Where the nose of a metal housing passes through a panel opening of 86.7 × 10.4 mm, this part must carry earth current from the opening's upper edge, and the upper half of its two sides, to the housing. The nose is 85.75 mm wide and 9.45 high and sits central in the opening; measured back from its front end, the panel lies from 4.2 to 5.2 mm and is pushed on from the front. Five keys, 1.5 long and 0.25 wide, stand 0.2 mm out of the roof 8.4 mm back, at 14.25 mm pitch about the middle, and each side wall has a bridge from 9.8 to 11.3 mm back, with 0.25 mm of room beneath it for 1.5 mm above mid-height. A separate part serves the lower half; the yearly need is 200,000, for service at −40 to 85 °C.

The gap to bridge is (86.7 − 85.75)/2 = 0.475 mm on each face. I use bowed fingers that stand 0.88 mm proud, so the panel presses them back by 0.4 mm. With 3.1 mm from the start of the ramp to the crest, phosphor bronze 0.08 mm thick sees about 3 × 110,000 × 0.08 × 0.4 / (2 × 3.1²) = 550 MPa, below its 650 MPa yield in spring temper. At 0.12 mm it would be over 800.

The fingers are rooted at the front and rise at 21 degrees, so the panel slides on without catching them. There are 24 across the top and one down each side, all in one strip that is stamped, bent and nickel-plated.

Five slots fit over the keys and locate the strip. A tail on each side, 1.3 mm high, runs under the bridge and keeps the legs from spreading. The plain front band takes spot welds.

CAD program (CadQuery, mm):

```python
"""Upper EMI spring."""

from math import cos, radians, sin, tan
import cadquery as cq

PORTS = 6
PORT_W = 14
PORT_H = 8.95
T = 0.25
PLAY, MARGIN = 0.05, 0.2  # room in a slot: on each side of its key, and at each end
PITCH = PORT_W + T
HALF = (PORTS * PITCH + T) / 2  # outer face of a side wall
PORT_Y = [(i - (PORTS - 1) / 2) * PITCH for i in range(PORTS)]
DIVIDER_Y = [y + PITCH / 2 for y in PORT_Y[:-1]]
STANDOFF = 0.25  # underside of the floor
FLOOR = STANDOFF + T
CEILING = FLOOR + PORT_H
ROOF = CEILING + T
MID = (FLOOR + CEILING) / 2
TAB_W = 1.5
KEY_X = 8.4
FOIL, FOIL_R, COLLAR_L, SEAM, TAIL_X, TAIL_W = 0.08, 0.25, 9.6, 0.2, 11.6, 1.3
SLIT, SLIT_X, WINDOW_END, FINGERS, FINGER_PITCH = 0.2, 1, 6.5, 4, 3.3
FINGER_X, FINGER_RUNS = 1.6, [(1.55, 21), (1.65, 9), (0.8, -20)]  # length and slope of each facet
SIDE_FINGER_W, SIDE_FINGER_Z = 3.4, 2.3  # its middle, from the seam
FINGER_W = FINGER_PITCH - SLIT
WEB_Z = ROOF - MID  # underside of the web; z = 0 is the nose's mid-height
KEY_SLOT = (KEY_X, 0, TAB_W + 2 * MARGIN, T + 2 * PLAY)
ON_SHEET = (False, True, False)


def bent(plane, path, t=FOIL, r=FOIL_R):
    """The section of a strip along its middle line, with bends of inside radius r."""
    section = cq.Workplane(plane)
    # up one side of the strip, then back down the other
    for side in (path, path[::-1]):
        points = [cq.Vector(*p) for p in side]
        ways = [(b - a).normalized() for a, b in zip(points, points[1:])]
        shifts = [cq.Vector(-d.y, d.x) * (t / 2) for d in ways]
        start = points[0] + shifts[0]
        if side is path:
            section = section.moveTo(start.x, start.y)
        else:
            section = section.lineTo(start.x, start.y)
        for i, corner in enumerate(points[1:-1]):
            trim = (r + t / 2) * tan(ways[i].getAngle(ways[i + 1]) / 2)
            a = corner - ways[i] * trim + shifts[i]
            b = corner + ways[i + 1] * trim + shifts[i + 1]
            section = section.lineTo(a.x, a.y).tangentArcPoint((b.x, b.y), relative=False)
        end = points[-1] + shifts[-1]
        section = section.lineTo(end.x, end.y)
    return section.close()


def walk(start, runs):
    """A path from start through runs (length, direction in degrees)."""
    path = [start]
    for length, angle in runs:
        path.append((path[-1][0] + length * cos(radians(angle)), path[-1][1] + length * sin(radians(angle))))
    return path


FINGER_PATH = walk((SLIT_X, FOIL / 2), [(FINGER_X - SLIT_X, 0), *FINGER_RUNS])
FINGER_Y = [(i - (FINGERS - 1) / 2) * FINGER_PITCH for i in range(FINGERS)]
COLLAR_PATH = [(0, WEB_Z + FOIL / 2), (HALF + FOIL / 2, WEB_Z + FOIL / 2), (HALF + FOIL / 2, SEAM / 2)]


def add_fingers(body, places, width):
    """Slits and bows a finger out of the strip that lies on each place."""
    finger = bent("XZ", FINGER_PATH).extrude(width / 2, both=True).val()
    window = (
        cq.Workplane("XY", origin=(SLIT_X, 0, 0))
        .box(WINDOW_END - SLIT_X, width + 2 * SLIT, FOIL, centered=ON_SHEET)
        .val()
    )
    windows = cq.Workplane("XY").newObject([window.moved(place) for place in places])
    fingers = cq.Workplane("XY").newObject([finger.moved(place) for place in places])
    return body.cut(windows).union(fingers)


def make_half_collar():
    """What both EMI springs share: a web and two legs, each with a finger and a tail."""
    tail = cq.Workplane("XY", origin=(COLLAR_L, *COLLAR_PATH[-1])).box(
        TAIL_X - COLLAR_L, FOIL, TAIL_W, centered=ON_SHEET
    )
    collar = bent("YZ", COLLAR_PATH).extrude(COLLAR_L).union(tail)
    side = cq.Location(cq.Plane((0, HALF, SIDE_FINGER_Z), (1, 0, 0), (0, 1, 0)))
    collar = add_fingers(collar, [side], SIDE_FINGER_W)
    return collar.mirror("XZ", union=True)


spring = add_fingers(
    make_half_collar(),
    [cq.Location((0, y + v, WEB_Z)) for y in PORT_Y for v in FINGER_Y],
    FINGER_W,
)
u, v, length, width = KEY_SLOT
key_slots = (
    cq.Workplane("XY", origin=(0, 0, WEB_Z))
    .pushPoints([(u, y + v) for y in DIVIDER_Y])
    .rect(length, width)
    .extrude(FOIL)
)

result = spring.cut(key_slots)
```
